This piece forms the sides and back of a tabletop gas griddle's body, and everything else hangs on it. Datum: middle of the lower front edge, x right, y back, z up, in mm.

- Control panel, 547.6 wide, fits between the sides; M4 screws at y 7, z 27 and 85.
- Burners: M4 screws in the back (y 368) at x ±59 and ±177, z 66.
- Bottom panel: 4 mm rivets at x ±262, y 62, 200, 350. M6 foot studs at x ±262, y 81 and 320.
- Baffle: 4 mm rivets at x ±264, y 21, z 112. Data plate: one at x 0, y 356, z 0.
- The hot plate stands at z 112 on 13 mm shoulders at x ±265. Front pins (10 mm tip, 5 mm neck 2.5 long) enter at y 55 and slide back to y 66; rear pins (8 mm tip) drop in at y 317. Each moves 0.9 sideways with heat.
- Load: 110 N shared by the pins, plus 100 N on any one.
- A grease cup with up to 8 N in it hangs by a hook 90 wide and 1 thick at y 361.
- Air for 6.7 kW enters partly through the back.
- Outdoor use; 100,000 a year.

Sides and back are one U of 1 mm DC01 steel, so no joint falls at the corners that carry the plate. It is turret punched, embossed, louvred, folded and powder coated.

The pins decide the top flanges. These are 21 mm wide at the pins, where a 12 mm lip turned down from y 45 to 338 runs past both seats and stiffens them. The front keyholes have an 11.6 mm eye for the 10 mm tip and a 7.4 mm slot for the 5 mm neck. The rear holes are 10.4 mm. Both leave 1.2 mm a side for the 0.9 mm of heat growth, and the 13 mm shoulders still span their width.

Lower flanges of 24 mm take the rivets and foot studs. The back's 13 mm top flange has a 4 mm slot for the cup's hook. Eight louvres, 80 mm long and 6 mm deep, admit air. A 3 mm deep recess stiffens each flat side.

CAD program (CadQuery, mm):

```python
"""Surround."""

import cadquery as cq

T = 1  # body sheet, bent at a radius of T
BODY_W, BODY_D, BODY_H = 550, 368, 112
TOP_FLANGE, BACK_FLANGE, LOW_FLANGE = 19, 13, 24
TOP_LIP, TOP_LIP_Y = 12, (45, 338)  # turned down from the top flanges, it stiffens the pins' seats
RECESS_L, RECESS_W, RECESS_R, RECESS_DEPTH, RECESS_Y = 263, 79, 14, 3, 188
LOUVRE_L, LOUVRE_W, LOUVRE_H = 80, 14, 6
BACK_LOUVRE_X, BACK_LOUVRE_Z = (-198, -80, 80, 198), (33, 87)
M4_CLEAR = 4.5
M6 = 6
M4_NUT_HOLE = 5.4
RIVET_HOLE = 4.2
FOOT_X = 262
FOOT_Y = (81, 320)
BOTTOM_RIVET_Y = (62, 200, 350)
DATA_RIVET_Y = 356
PANEL_SCREW_Y, PANEL_SCREW_Z = 7, (27, 85)
TOP_RIVET = (264, 21)
KNOB_X, KNOB_Z = 118, 50
LEG_X = KNOB_X / 2
TAB_HOLE_Z = 16
PIN_X = 265
PIN_Y = (66, 317)
NECK_D = 5
EYE_D = 11.6
PIN_PLAY = 2.4
LOCK_SLIDE = 11
REAR_TIP = (8, 11, 3)
HOOK_W = 90
SLOT_Y = 361
SLOT_W = 4
SIDES = (-1, 1)


def facing(at, way, along):
    """A place whose z axis points the given way."""
    return cq.Location(cq.Plane(origin=at, xDir=along, normal=way))


def block(x, y, z, edges=None, r=None):
    """A box between the given limits, with the chosen edges rounded."""
    box = cq.Workplane("XY").box(x[1] - x[0], y[1] - y[0], z[1] - z[0], centered=False).translate((x[0], y[0], z[0]))
    return box.edges(edges).fillet(r) if edges else box


def emboss(body, shape, places):
    """Raises a form from the sheet's face; its underside is the same shape one thickness lower."""
    for place in places:
        body = body.union(shape.val().moved(place))
    for place in places:
        body = body.cut(shape.val().moved(place * cq.Location((0, 0, -T))))
    return body


def louvre():
    wedge = (
        cq.Workplane("YZ")
        .polyline([(-LOUVRE_W / 2, 0), (LOUVRE_W / 2, 0), (-LOUVRE_W / 2, LOUVRE_H)])
        .close()
        .extrude(LOUVRE_L, both=True)
    )
    return (
        cq.Workplane("XZ")
        .polyline([
            (-LOUVRE_L / 2, 0),
            (LOUVRE_L / 2, 0),
            (LOUVRE_L / 2 - LOUVRE_H, LOUVRE_H),
            (-LOUVRE_L / 2 + LOUVRE_H, LOUVRE_H),
        ])
        .close()
        .extrude(LOUVRE_W, both=True)
        .intersect(wedge)
    )


def recess():
    floor = cq.Sketch().rect(RECESS_L, RECESS_W).vertices().fillet(RECESS_R)
    rim = (
        cq.Sketch()
        .rect(RECESS_L + 2 * RECESS_DEPTH, RECESS_W + 2 * RECESS_DEPTH)
        .vertices()
        .fillet(RECESS_R + RECESS_DEPTH)
    )
    return cq.Workplane("XY").placeSketch(rim, floor.moved(cq.Location((0, 0, RECESS_DEPTH)))).loft()


RECESSES = [facing((s * (BODY_W / 2 - T), RECESS_Y, BODY_H / 2), (-s, 0, 0), (0, 1, 0)) for s in SIDES]
BACK_LOUVRES = [facing((x, BODY_D - T, z), (0, -1, 0), (-1, 0, 0)) for x in BACK_LOUVRE_X for z in BACK_LOUVRE_Z]
LEGS = [s * KNOB_X + k * LEG_X for s in SIDES for k in SIDES]
BURNER_NUTS = [(x, KNOB_Z + TAB_HOLE_Z) for x in LEGS]
PANEL_NUTS = [(PANEL_SCREW_Y, z) for z in PANEL_SCREW_Z]
FEET = [(s * FOOT_X, y) for s in SIDES for y in FOOT_Y]
BOTTOM_RIVETS = [(s * FOOT_X, y) for s in SIDES for y in BOTTOM_RIVET_Y]
TOP_RIVETS = [(s * TOP_RIVET[0], TOP_RIVET[1]) for s in SIDES]
DATA_RIVET = (0, DATA_RIVET_Y)

x = BODY_W / 2

# side and back walls
wall_z = (3 * T, BODY_H - 3 * T)
walls = block((-x, x), (0, BODY_D), wall_z, "|Z and >Y", 2 * T).cut(
    block((T - x, x - T), (0, BODY_D - T), wall_z, "|Z and >Y", T)
)

# flanges of the right side
side_y = (0, BODY_D - 3 * T)
low = x - LOW_FLANGE
side = (
    block((low, x), side_y, (0, BODY_H), "|Y and >X", 2 * T)
    .cut(block((low, x - T), side_y, (T, BODY_H - T), "|Y and >X", T))
    .cut(block((low, x - TOP_FLANGE), side_y, (BODY_H / 2, BODY_H)))
)

# lip turned down from the top flange
lip = x - TOP_FLANGE - 2 * T
lip_z = BODY_H - TOP_LIP
side = side.union(
    block((lip, PIN_X), TOP_LIP_Y, (lip_z, BODY_H), "|Y and <X and >Z", 2 * T).cut(
        block((lip + T, PIN_X), TOP_LIP_Y, (lip_z, BODY_H - T), "|Y and <X and >Z", T)
    )
)

# flanges of the back
half = x - LOW_FLANGE - T
back_y = BODY_D - LOW_FLANGE
back = (
    block((-half, half), (back_y, BODY_D), (0, BODY_H), "|X and >Y", 2 * T)
    .cut(block((-half, half), (back_y, BODY_D - T), (T, BODY_H - T), "|X and >Y", T))
    .cut(block((-half, half), (back_y, BODY_D - BACK_FLANGE), (BODY_H / 2, BODY_H)))
)

surround = walls.union(side).union(side.mirror("YZ")).union(back)
surround = emboss(surround, recess(), RECESSES)
surround = emboss(surround, louvre(), BACK_LOUVRES)

# holes in the walls and the bottom flanges
back_face = cq.Workplane("XZ", origin=(0, BODY_D, 0))
bottom = cq.Workplane("XY")
surround = (
    surround
    .cut(back_face.pushPoints(BURNER_NUTS).circle(M4_NUT_HOLE / 2).extrude(2 * T, both=True))
    .cut(cq.Workplane("YZ").pushPoints(PANEL_NUTS).circle(M4_CLEAR / 2).extrude(BODY_W, both=True))
    .cut(bottom.pushPoints(BOTTOM_RIVETS + [DATA_RIVET]).circle(RIVET_HOLE / 2).extrude(3 * T, both=True))
    .cut(bottom.pushPoints(FEET).circle((M6 + 1) / 2).extrude(2 * T, both=True))
)

# holes in the top flanges
top = cq.Workplane("XY", origin=(0, 0, BODY_H))
surround = surround.cut(top.pushPoints(TOP_RIVETS).circle(RIVET_HOLE / 2).extrude(-T))
for y, d in ((PIN_Y[0] - LOCK_SLIDE, EYE_D), (PIN_Y[1], REAR_TIP[0] + PIN_PLAY)):
    surround = surround.cut(top.pushPoints([(-PIN_X, y), (PIN_X, y)]).circle(d / 2).extrude(-T))
surround = surround.cut(
    top.pushPoints([(s * PIN_X, PIN_Y[0] - LOCK_SLIDE / 2) for s in SIDES])
    .slot2D(LOCK_SLIDE + NECK_D + PIN_PLAY, NECK_D + PIN_PLAY, 90)  # keyholes lock the front pins
    .extrude(-T)
)
surround = surround.cut(
    top.pushPoints([(0, SLOT_Y)])
    .slot2D(HOOK_W + 2 + SLOT_W, SLOT_W)  # takes the cup's hook
    .extrude(-T)
)

result = surround
```
